- Gives the aluminium hook of bypass pruning shears a hard edge, past which the moving blade shears.
- Datum: pivot axis; z = 0 is the sliding plane and the hook's seat is at z = 3. +y points to the tips.
- Pivot bolt: 7.97 mm journal, up to z = 2.6.
- Four 3 mm rivets with 5.2 mm countersunk heads, at (−21.8, 25.6), (−26.8, 46.6), (6.7, 6.7) and (−6.7, −6.7). Nothing may stand proud of the sliding face.
- Hook outline: tip radius 2 mm about (−17.3, 69.4), back radius 47 mm about (16, 38). The flat seat ends 13.95 mm from the pivot between 255° and 325°.
- Moving blade: edge radius 44 mm about (36.9, 28) at the everyday opening. A 10 mm shoot must fit there within 45 mm of the pivot.
- Torque up to 37.5 N m, which gives 1,860 N on wire 20 mm out; sap, rain, grit.
- 50,000 a year.

The edge must stay sharp in wet sap, so I use stainless 420, blanked from 3.5 mm strip, drilled and hardened to 50 HRC. Back, bore, sliding face and inner curve are ground afterwards, which removes the distortion from hardening and leaves 3 mm at the pivot and 3.15 mm at the tip.

The concave inner curve has a radius of 54.3 mm and cradles a 10 mm shoot about 37 mm from the pivot. Its edge keeps a square land up to z = 1.2, which is 1.25 mm high at the curve's root and 1.34 mm at its tip, and above that it is ground back at 60°.

Two flat faces would part under a branch. This face is flat out to 17 mm from the pivot, then leans steadily into the blade's path, by 0.15 mm at 74 mm. The edges therefore press together where they cross.

The countersinks let the rivet heads lie 0.1 mm under the sliding plane. The hub's radius is 14.5 mm, but its centre is shifted away from the wall, so it stays on the flat part of the seat. The 8 mm bore leaves 0.03 mm of play on the journal.

The model, in CadQuery:

```python
"""Counter blade."""

import cadquery as cq
from math import asin, atan2, cos, degrees, hypot, radians, sin


def polar(radius, angle):
    return radius * cos(radians(angle)), radius * sin(radians(angle))


STEEL = 3  # blade and counter blade
HOOK_TIP, HOOK_BACK = (-17.3, 69.4, 2), [(16, 38, 47), (-35.2, -6.8, -20.3)]
ANVIL, ANVIL_BEVEL = (35.6, 50, -54.3), (156, 56, 1.2, 60)  # the counter blade's inner curve
COUNTER_HUB = (-0.7, 1, 14.5)  # clears the foot of the hook handle's wall
COUNTER = [COUNTER_HUB, (7.5, 4.3, 10), (1.5, 2, 14.4), (-0.5, 30, -13.5), ANVIL, HOOK_TIP, *HOOK_BACK]
SET, SET_FROM, SET_TO = 0.15, 17, 74  # its face is ground hollow and leans into the blade's path, so the edges rub where they cross
HUB_RIVETS = [polar(9.5, 45), polar(9.5, 225)]  # beside the pivot
RIVETS = [(-21.8, 25.6), (-26.8, 46.6), *HUB_RIVETS]
RIVET_D, RIVET_HEAD, RIVET_SUNK = 3, 5.2, 0.1  # the head lies under the sliding face
BUSH_BORE = 8


def belt(circles, z):
    """The outline of a taut belt round the circles, at height z."""
    runs = []
    for (x0, y0, r0), (x1, y1, r1) in zip(circles, circles[1:] + circles[:1]):
        dx, dy = x1 - x0, y1 - y0
        way = degrees(atan2(dy, dx) + asin((r0 - r1) / hypot(dx, dy)))
        (ax, ay), (bx, by) = polar(r0, way - 90), polar(r1, way - 90)
        runs.append(((x0 + ax, y0 + ay), (x1 + bx, y1 + by)))
    outline = cq.Workplane("XY", origin=(0, 0, z)).moveTo(*runs[0][0])
    for (_, b), (c, _) in zip(runs, runs[1:] + runs[:1]):
        outline = outline.lineTo(*b).tangentArcPoint(c, relative=False)
    return outline.close()


def turned(profile, arc=360):
    """A body of revolution about z from corners (r, z)."""
    return cq.Workplane("XZ").polyline(profile).close().revolve(arc, (0, 0, 0), (0, 1, 0))


def bevel(circle, start, arc, land, angle):
    """What the wheel takes off along a circular edge. The face rises from z = land; a negative angle falls."""
    x, y, radius = circle
    edge = abs(radius)
    run, rise = polar(1, 180 - angle if radius > 0 else angle)
    reach = (STEEL + 0.5) / abs(rise)
    near = (edge - run * 0.04, land - rise * 0.04)
    far = (edge + run * reach, land + rise * reach)
    outside = edge + (1 if radius > 0 else -1)
    cut = turned([near, far, (outside, far[1]), (outside, near[1])], arc)
    return cut.rotate((0, 0, 0), (0, 0, 1), start).translate((x, y, 0))


underside = cq.Workplane(cq.Plane(origin=(0, 0, -SET), xDir=(1, 0, 0), normal=(0, 0, -1)))

counter = (
    belt(COUNTER, -SET)
    .moveTo(0, 0)
    .circle(BUSH_BORE / 2)
    .extrude(SET + STEEL)
    .cut(turned([(0, 0), (SET_FROM, 0), (SET_TO, -SET), (SET_TO, -1), (0, -1)]))
    .cut(bevel(ANVIL, *ANVIL_BEVEL))
    .copyWorkplane(underside)
    .pushPoints([(x, -y) for x, y in RIVETS])  # y runs backwards seen from below
    .cskHole(RIVET_D, RIVET_HEAD + 2 * (RIVET_SUNK + SET), 90)
)

result = counter
```
